Between a lift's steel head and the cast foot of a robot arm we need a distance piece. The foot is 190 mm square and 15 mm thick, with an open bore of 160 mm underneath that must be closed against dust.

From the common centre, four countersunk M12 x 50 screws at ±78 mm both ways pass down through the foot into threads in the head, which is 19 mm thick. They need at least 12 mm of thread. Two 8 mm dowels, at (84, -56) and (-84, 56), rise from the head into the foot. With the lift down, the cabinet's roof lies 5 mm above the head, and the foot must clear it by 10 mm or more.

The arm tilts the joint with up to 1080 N m. All of this rides on the lift, so weight counts. Visible, indoors; 300 a year.

The piece is squeezed between two flat faces and little else, so aluminium is strong enough. At 190 x 190 x 20 mm it weighs 1.9 kg; steel would weigh 5.7 kg, which the lift would carry up at every layer.

Thickness follows from two limits. The roof asks for at least 15 mm. The screws allow about 23 mm, before less than 12 mm of thread is left in the head. At 20 mm the foot clears the roof by 15 mm, and 15 mm of each screw is in the head.

The outline follows the foot, with 6 mm corners, so that no ledge collects dust. The middle stays solid, to close the foot's bore. It is cut from plate by laser; the screw holes are drilled to 13.5 mm and the dowel holes reamed to 8.05 mm, so that the dowels, which are tight in the head, let the plate slide on.

The part in CadQuery (millimetres):

```python
"""Arm plate."""

import cadquery as cq

CLEAR = {3: 3.4, 4: 4.5, 5: 5.5, 6: 6.6, 8: 9, 10: 11, 12: 13.5, 20: 22}
SUNK = "ISO10642"
BOND = 0.05
FOOT_SQUARE = 190
FOOT_CORNER = 6
FOOT_BOLTS = 78
FOOT_DOWEL = (8, 45)
FOOT_DOWEL_AT = (84, -56)
FOOT_SCREW = (SUNK, 12, 50)
ARM_PLATE_T = 20

result = (
    cq.Workplane("XY")
    .rect(FOOT_SQUARE, FOOT_SQUARE)
    .extrude(ARM_PLATE_T)
    .edges("|Z")
    .fillet(FOOT_CORNER)
    .faces(">Z")
    .workplane(origin=(0, 0, ARM_PLATE_T))
    .rarray(2 * FOOT_BOLTS, 2 * FOOT_BOLTS, 2, 2)
    .hole(CLEAR[FOOT_SCREW[1]])
    .pushPoints([FOOT_DOWEL_AT, (-FOOT_DOWEL_AT[0], -FOOT_DOWEL_AT[1])])
    .hole(FOOT_DOWEL[0] + BOND)
)
```
